Join a hollow rod to the front of a piston, and close the piston at the same time. 2,000 a year.

Zero is the piston's front face, forward positive. The piston is 21 mm outside and has M18 x 1 down to -7 mm, then a 1.5 mm relief. Behind it a rubber sleeve, 15 mm outside with a 9.5 mm hole, must find a flat face at -8 mm. The rod is 14 mm outside and 9 mm inside, with M14 x 1 on its last 11 mm. A turning screw 8 mm in diameter passes through everything and must stay clear.

At full stroke your front face lands on a soft ring, about 16.3 to 19 mm in diameter, and has to stand at +3.5 mm. The tube around it has flats 22 mm apart.

Push and pull reach 400 N. Both threads are tightened to 5 N m.

This is a threaded bush with a head, turned in 6061-T6. The outside thread is cut first, and the piece is then held on it for the rod's thread, so the two run true to each other.

The rear 8 mm enters the piston: 6.5 of M18 x 1 and a 1.5 mm relief. A floor 2 mm thick with a 9 mm hole closes the back. The sleeve presses on one side of it and the rod bottoms on the other, nearly in line, so the push goes straight through the floor and not through the thread. The hole clears the screw by 0.5 all round.

The rod's thread has 8 mm of engagement, in front of an internal relief. The thinnest wall, 1.2 mm, is at the outer relief: at most 3,600 N, nearly all from tightening both threads, gives 63 MPa.

The head is 21 across and 3.5 long. Two flats 19 across take a spanner and still leave the landing ring backed.

CAD program (OpenSCAD, mm):

```openscad
// Connecting piece. z = 0 is its rear face, 8 mm behind the piston's front face; z points forward.

$fn = 96;
eps = 0.01;

EDGE = 0.3;  // broken edge
FINE = 1;  // pitch of the threads that join the pieces; five turns or more engage, and shear at under 20 MPa when tight
RELIEF_DROP = 1.6;
SHORT_RELIEF_W = 1.5;
FLANGE_D = 38;
PISTON_D = 21;
PISTON_THREAD = 18;
CONNECTOR_L = 11.5;
CONNECTOR_HEAD_T = 3.5;
CONNECTOR_AF = 19;
CONNECTOR_FLOOR = 2;
CONNECTOR_PASSAGE = 9;
CONNECTOR_RELIEF_D = 14.3;
ROD_D = 14;

// Spanner flats from z0 to z1; the first faces +x.
module flats(count, across, z0, z1, width = FLANGE_D, turn = 0) {
    for (i = [0 : count - 1])
        rotate([0, 0, turn + i * 360 / count])
            translate([across / 2, -width / 2, z0 - eps])
                cube([width, width, z1 - z0 + 2 * eps]);
}

// A male thread starts under its root.
function thread_chamfer(pitch) = 0.7 * pitch;

head = CONNECTOR_L - CONNECTOR_HEAD_T;

module connector_profile() {
    polygon([
        // thread and its relief
        [CONNECTOR_PASSAGE / 2, 0],
        [PISTON_THREAD / 2 - thread_chamfer(FINE), 0],
        [PISTON_THREAD / 2, thread_chamfer(FINE)],
        [PISTON_THREAD / 2, head - SHORT_RELIEF_W],
        [(PISTON_THREAD - RELIEF_DROP) / 2, head - SHORT_RELIEF_W],
        [(PISTON_THREAD - RELIEF_DROP) / 2, head],
        // head
        [PISTON_D / 2 - EDGE, head],
        [PISTON_D / 2, head + EDGE],
        [PISTON_D / 2, CONNECTOR_L - EDGE],
        [PISTON_D / 2 - EDGE, CONNECTOR_L],
        // M14 x 1; the rod bottoms on the floor
        [ROD_D / 2 + EDGE, CONNECTOR_L],
        [ROD_D / 2, CONNECTOR_L - EDGE],
        [ROD_D / 2, CONNECTOR_FLOOR + SHORT_RELIEF_W],
        [CONNECTOR_RELIEF_D / 2, CONNECTOR_FLOOR + SHORT_RELIEF_W],
        [CONNECTOR_RELIEF_D / 2, CONNECTOR_FLOOR],
        [CONNECTOR_PASSAGE / 2, CONNECTOR_FLOOR]
    ]);
}

module connector() {
    difference() {
        rotate_extrude() connector_profile();
        flats(2, CONNECTOR_AF, head, CONNECTOR_L);
    }
}

connector();
```
